The hub carries a centrifuge's aluminium rotor dish on the motor shaft, and must come off without a puller. Measure up from where the shaft's cone is 12 mm across. The cone narrows at 10 degrees a side to 8 mm; an M8 thread above it ends 28.4 mm up. A cross pin, 3 × 20 mm, lies 5 mm down. The dish's underside sits 12 mm up. Its floor is 4 mm thick, with a 20 mm bore and four holes for M4 screws on a 38 mm circle, and a 2 mm clamp disc lies on it. Washers 16 mm across and 2.4 mm thick in all go under the nut. If the hub is left standing on the pin, the nut must not start. Top speed is 4,000 rpm at 135 W; a tube without its partner pulls sideways with 267 N. Make 4,000 a year.

The dish must run true, so everything that centres it is turned: a cone for the shaft and a spigot for the dish. The cone's 10 degrees a side let go once the nut is off, but only if the cone is greased: tan 10° = 0.18 is above the friction of greased metal, about 0.15, while dry aluminium on steel can reach 0.6 and would stick. So the shaft's cone must get a thin film of grease at assembly, and again whenever the hub has been off.

The torque is 135 W / 419 rad/s = 0.32 N m. A 3.1 mm slot across the boss takes it from the pin. The slot ends 1.5 mm above the pin, so the cone seats first.

The boss reaches 13 mm below the datum. Set down across the pin, the hub stands 9.5 mm high, which puts the washers' top 1.5 mm above the shaft's end, and the nut can't start.

The spigot is 20.03 mm across, a light press in the dish. It ends level with the clamp disc, so the nut presses on the hub alone. The 267 N bears on 20 × 4 mm of spigot, or 3.3 MPa, so 6061 is enough.

CAD program (FreeCAD, mm):

```python
"""Hub. Its lower end is at z = 0, 13 mm below the brief's datum.

ROTOR_Z, HUB_Z and TAPER_Z are heights above the bench; the datum is at TAPER_Z.
"""

import FreeCAD as App
import Part
from FreeCAD import Vector
from math import cos, radians, sin, tan

ROTOR_Z = 181
DISC_D = 56
SPIGOT_D = 20
SPIGOT_PRESS = 0.03
HUB_PCD = 38
HUB_Z, HUB_D, HUB_BORE, FLANGE_T, SPIGOT_H, SHAFT_D = 156, 24, 12.5, 8, 6, 8  # 8 mm motor shaft end
TAPER_Z, TAPER_D, TAPER = 169, 12, 10  # the shaft's cone centres the hub and, if greased, lets go by itself
DRIVE_PIN = (3, 20)
SLOT_H = 11


def polar(r, angle):
    return r * cos(radians(angle)), r * sin(radians(angle))


HUB_SCREWS = [polar(HUB_PCD / 2, a) for a in (0, 90, 180, 270)]


def turned(*corners):
    """A half section of (r, z) corners, revolved about z."""
    points = [Vector(r, 0, z) for r, z in corners]
    face = Part.Face(Part.makePolygon(points + points[:1]))
    return face.revolve(Vector(0, 0, 0), Vector(0, 0, 1), 360)


def rims(shape, *corners):
    """The circular edges that run through the (r, z) corners."""
    return [
        e for e in shape.Edges
        if isinstance(e.Curve, Part.Circle)
        and any(abs(e.Curve.Radius - r) < 1e-5 and abs(e.Curve.Center.z - z) < 1e-5 for r, z in corners)
    ]


def on_taper(d):
    """The height at which the shaft's cone is d across."""
    return TAPER_Z + (TAPER_D - d) / 2 / tan(radians(TAPER))


top, flange, spigot = ROTOR_Z - HUB_Z, ROTOR_Z - HUB_Z - FLANGE_T, (SPIGOT_D + SPIGOT_PRESS) / 2
bore = [(SHAFT_D / 2, top + SPIGOT_H), *[(d / 2, on_taper(d) - HUB_Z) for d in (SHAFT_D, HUB_BORE)], (HUB_BORE / 2, 1.5), (HUB_BORE / 2 + 1.5, 0)]
hub = turned((HUB_D / 2, 0), (HUB_D / 2, flange), (DISC_D / 2, flange), (DISC_D / 2, top), (spigot, top), (spigot, top + SPIGOT_H), *bore)
hub = hub.makeFillet(2, rims(hub, (HUB_D / 2, flange)))
hub = hub.makeChamfer(0.5, rims(hub, (HUB_D / 2, 0), (DISC_D / 2, flange), (DISC_D / 2, top), (spigot, top + SPIGOT_H)))

slot_l, slot_w = HUB_D + 2, DRIVE_PIN[0] + 0.1
hub = hub.cut(Part.makeBox(slot_l, slot_w, SLOT_H, Vector(-slot_l / 2, -slot_w / 2, 0)))  # takes the drive pin
for x, y in HUB_SCREWS:
    hub = hub.cut(Part.makeCylinder(2, FLANGE_T, Vector(x, y, flange)))

result = hub
Part.show(result)
```
